At launch a 25 kg solar wing lies folded along the satellite, and two rigid posts on its back hold it lengthwise at 6 g, 740 N each. With the wing's back as datum, a post stands on an insert with a 38 mm bore and four M4 threads on a 50 mm circle, and its far end meets a release nut 160.7 mm away, 24 mm across, with a 90° cone of 20 mm at its base. Inside goes a bolt retainer with an M16 stud 14 mm long and a 26 mm head, which must seat at 66 mm and is tightened by a key through the wing; 140 posts a year.

The retainer has to be reached from the wing's side, so the post must be hollow, and a round hollow post is best turned. 6061-T6 is strong enough, as the bending shows.

Up to 66 mm the post is a tube of 34 mm with a 28 mm bore, which lets the 26 mm head in. At its foot the load gives 740 × 0.161 = 119 N m, or 57 MPa. Then comes an M16 thread 18 mm deep. Alongside it the post narrows to the nut's 24 mm, and beyond it the bore is 14 mm; where the thread ends the stress is 52 MPa. Both sections thus work about equally hard, far below the yield of 275 MPa.

The foot is a flange of 64 × 4 mm with four holes for M4. The tip is countersunk to 20 mm at 90°, so the nut's cone takes the side load and the bolt only pulls.

The part in build123d (millimetres):

```python
"""Tie post. Stands on the wing's back. Stowed, its tip sits on a separation nut, and the bolt catcher inside it is tightened through the wing."""

import math
from build123d import *

FACES = (60, 180, 300)
NUT = (24, 36)
NUT_CONE = (20, 3)  # the nut's cone enters the post's countersink, and takes the shear off the bolt
ARRAY_T = 37.5
ARRAY_SKIN = 1
ARRAY_LAYER = 0.5
ARRAY_BACK = 1
RAIL_H = ARRAY_T - ARRAY_SKIN - ARRAY_LAYER - ARRAY_BACK
CUP_ENDS = (-54, 32)
HINGE_R = 325
HINGE_IN_ARRAY = (7, 65)
WING_Y = -140
TILT_X = 575
WING_CORE = 20
WING_SKIN = 0.4
WING_BEHIND = 12
MOUNT_X = 286
MOUNT_T = 14
SWING_AT = (215, 318)
TIE_FOOT = (64, 4)
TIE_PCD = 50
TIE_TUBE = 34
TIE_SEAT = 66
TIE_STUD = 16
LEAD_IN = 0.4  # chamfer on the edges of turned pieces
PITCH = {2.5: 0.45, 3: 0.5, 4: 0.7, 5: 0.8, 6: 1, 8: 1.25, 10: 1.5, 12: 1.75, 16: 2}
CLEAR = {2.5: 2.9, 3: 3.4, 4: 4.5, 5: 5.5, 6: 6.6, 8: 9}
UP = (0, 0, 1)
ON_BASE = (Align.CENTER, Align.CENTER, Align.MIN)


def turned(point, angle):
    """A point of the plane, turned about the origin."""
    c, s = math.cos(math.radians(angle)), math.sin(math.radians(angle))
    return point[0] * c - point[1] * s, point[0] * s + point[1] * c


def bolt_circle(pcd, count=4, start=45):
    return [turned((pcd / 2, 0), start + 360 * i / count) for i in range(count)]


def level(points, z):
    return [(x, y, z) for x, y in points]


def outline(points, radius=0, plane=Plane.XY):
    with BuildSketch(plane) as sketch:
        turn = sum(a[0] * b[1] - a[1] * b[0] for a, b in zip(points, points[1:] + points[:1]))
        Polygon(*(points if turn > 0 else points[::-1]), align=None)
        if radius:
            fillet(sketch.vertices(), radius)
    return sketch.sketch


def section(points, edge=LEAD_IN):
    """Half the section of a round piece from (diameter, z), with a lead-in chamfer on each outside corner."""
    points = [Vector(d / 2, z) for d, z in points]
    sense = sum(a.cross(b).Z for a, b in zip(points, points[1:] + points[:1]))
    broken = []
    for before, here, after in zip(points[-1:] + points, points, points[1:] + points[:1]):
        come, go = here - before, after - here
        sharp = come.normalized().cross(go.normalized()).Z * math.copysign(1, sense) > 0.9
        if edge and sharp and here.X > 0 and min(come.length, go.length) > 2.4 * edge:
            broken += [here - come.normalized() * edge, here + go.normalized() * edge]
        else:
            broken.append(here)
    return outline([(p.X, p.Y) for p in broken], plane=Plane.XZ)


def drill(spots, way, d, depth):
    with Locations(*[Plane(spot, z_dir=way) for spot in spots]):
        Cylinder(d / 2, depth, align=ON_BASE, mode=Mode.SUBTRACT)


def round_piece(sketch):
    with BuildPart() as piece:
        revolve(sketch, Axis.Z)
    return piece.part


STOWED_RAIL = HINGE_R + HINGE_IN_ARRAY[1] - ARRAY_SKIN - ARRAY_LAYER - RAIL_H / 2
WING_TOP = -WING_BEHIND
SWING_XY = turned((SWING_AT[0], -SWING_AT[1]), FACES[0])  # the hinge on which the right wing's drives swing round for launch, in the satellite's cross-section
SWING_REACH = SWING_XY[1] - WING_Y, SWING_XY[0] - MOUNT_X - MOUNT_T  # from the middle of the face that carries the wing's drives to that hinge: across, and along the open wing
STOWED_WING = SWING_AT[0] - SWING_REACH[0], SWING_AT[1] + TILT_X - SWING_XY[0]  # where the axis at the wing's root lies once the wing is folded: across the satellite's side, and out from its middle
TIE_L = STOWED_WING[1] + WING_TOP - WING_CORE - WING_SKIN - STOWED_RAIL - CUP_ENDS[0]


def tie_post_blank():
    bore = TIE_STUD - PITCH[TIE_STUD]
    return round_piece(section([(28, 0), (TIE_FOOT[0], 0), TIE_FOOT, (TIE_TUBE, TIE_FOOT[1]), (TIE_TUBE, TIE_SEAT + 4), (NUT[0], TIE_SEAT + 18), (NUT[0], TIE_L),
                                (NUT_CONE[0], TIE_L), (bore, TIE_L - (NUT_CONE[0] - bore) / 2), (bore, TIE_SEAT), (28, TIE_SEAT)]))


with BuildPart() as piece:
    add(tie_post_blank())
    drill([(0, 0, TIE_SEAT)], UP, TIE_STUD, 18)
    drill(level(bolt_circle(TIE_PCD), 0), UP, CLEAR[4], TIE_FOOT[1])

result = piece.part
```
